A spraying quadcopter keeps its electronics in an aluminium shell that is open below. This part closes the shell and carries the electronics. 150 a year.

Datum: shell centre, x right as seen from in front, y aft, in mm.
- Shell rim: 204 square, corners cut to leave 122 flats. M3 threads at 98.5 on each axis, and on each diagonal at 112.3 out, 22 to either side.
- Sponge gasket on the rim, squeezed to 1.2.
- Four M3 posts at (±14, ±45).
- Satellite mast behind the shell: foot 28 across at (55, 128), M3 threads 10 fore and aft of it.
- M10 sockets at (-85, 24), (85, -4), (85, -26); 6.35 aerial sockets at (±84, 52), whose nuts allow 3 of thickness.
- Vent disc, 29 across and 20 open, at (0, -76).
- Pressure difference 0.01 bar; spray mist below.

The plate must be flat, stiff enough to squeeze a soft gasket, and cheap to pierce in many places. I rout it from 2 mm phenolic laminate, which needs no tool, insulates the electronics above it and leaves a millimetre of the aerial sockets' grip in hand.

The outline follows the shell's rim. Twelve 3.4 mm holes take the rim screws, at most 64 mm apart, so the sponge stays squeezed between them. Pressure adds little: 0.001 N/mm² on 38,000 mm² is 38 N, about 3 N a screw.

The mast stands outside the shell, so a 36 mm wide tongue runs aft under its 28 mm foot and ends in a full round. Its roots have 8 mm fillets, because the mast shakes the tongue there. The socket holes have 0.2 mm of play. The vent hole is the full 20 mm of the membrane's open area, so the plate doesn't throttle it.

CAD program (CadQuery, mm):

```python
"""Deck."""

import math
import cadquery as cq

M3_CLEAR = 3.4
SHELL_HALF = 102
SHELL_FLAT = 61
SHELL_CORNER = (SHELL_HALF + SHELL_FLAT) / math.sqrt(2)  # radial place of the arm faces
ARM_WALL = 6
RIM_SCREW_R = 98.5
CORNER_SCREW_Y = 22
DECK_T = 2
POST_X = 14
POST_Y = 45
DECK_SOCKETS = {"pump": (-85, 24), "satellite": (85, -4), "service": (85, -26)}  # M8 connectors, four poles, with an M10 panel thread
SOCKET_THREAD = 10
PANEL_PLAY = 0.2
AERIALS = ((84, 52), (-84, 52))
SMA_D = 6.35
VENT_AT = (0, -76)
VENT_HOLE = 20
MAST_AT = (55, 128)
MAST_SCREWS = 20
DECK_TONGUE_W = 36
SIDES = (1, -1)


def turned(x, y, degrees):
    a = math.radians(degrees)
    return x * math.cos(a) - y * math.sin(a), x * math.sin(a) + y * math.cos(a)


def four_times(points, first=0):
    return [turned(x, y, first + 90 * k) for k in range(4) for x, y in points]


def octagon(half, flat):
    return four_times([(half, -flat), (half, flat)])


DECK_SCREWS = four_times([(RIM_SCREW_R, 0)]) + four_times([(SHELL_CORNER - ARM_WALL / 2, s * CORNER_SCREW_Y) for s in SIDES], 45)
POSTS = [(sx * POST_X, sy * POST_Y) for sx in SIDES for sy in SIDES]
MAST_HOLES = [(MAST_AT[0], MAST_AT[1] + s * MAST_SCREWS / 2) for s in SIDES]

tongue = (
    cq.Workplane("XY")
    .center(MAST_AT[0], MAST_AT[1] / 2)
    .slot2D(MAST_AT[1] + DECK_TONGUE_W, DECK_TONGUE_W, 90)
    .extrude(DECK_T)
)

deck = (
    cq.Workplane("XY")
    .polyline(octagon(SHELL_HALF, SHELL_FLAT))
    .close()
    .extrude(DECK_T)
    .union(tongue)
    .edges("|Z")
    .filter(
        lambda e: abs(abs(e.Center().x - MAST_AT[0]) - DECK_TONGUE_W / 2) < 0.01
        and 0 < e.Center().y <= SHELL_HALF + 0.01
    )
    .fillet(8)
)

deck = (
    deck.faces(">Z")
    .workplane(origin=(0, 0, DECK_T))
    .pushPoints(DECK_SCREWS + POSTS + MAST_HOLES)
    .hole(M3_CLEAR)
    .pushPoints([VENT_AT])
    .hole(VENT_HOLE)
    .pushPoints(list(DECK_SOCKETS.values()))
    .hole(SOCKET_THREAD + PANEL_PLAY)
    .pushPoints(AERIALS)
    .hole(SMA_D + PANEL_PLAY)
)

result = deck
```
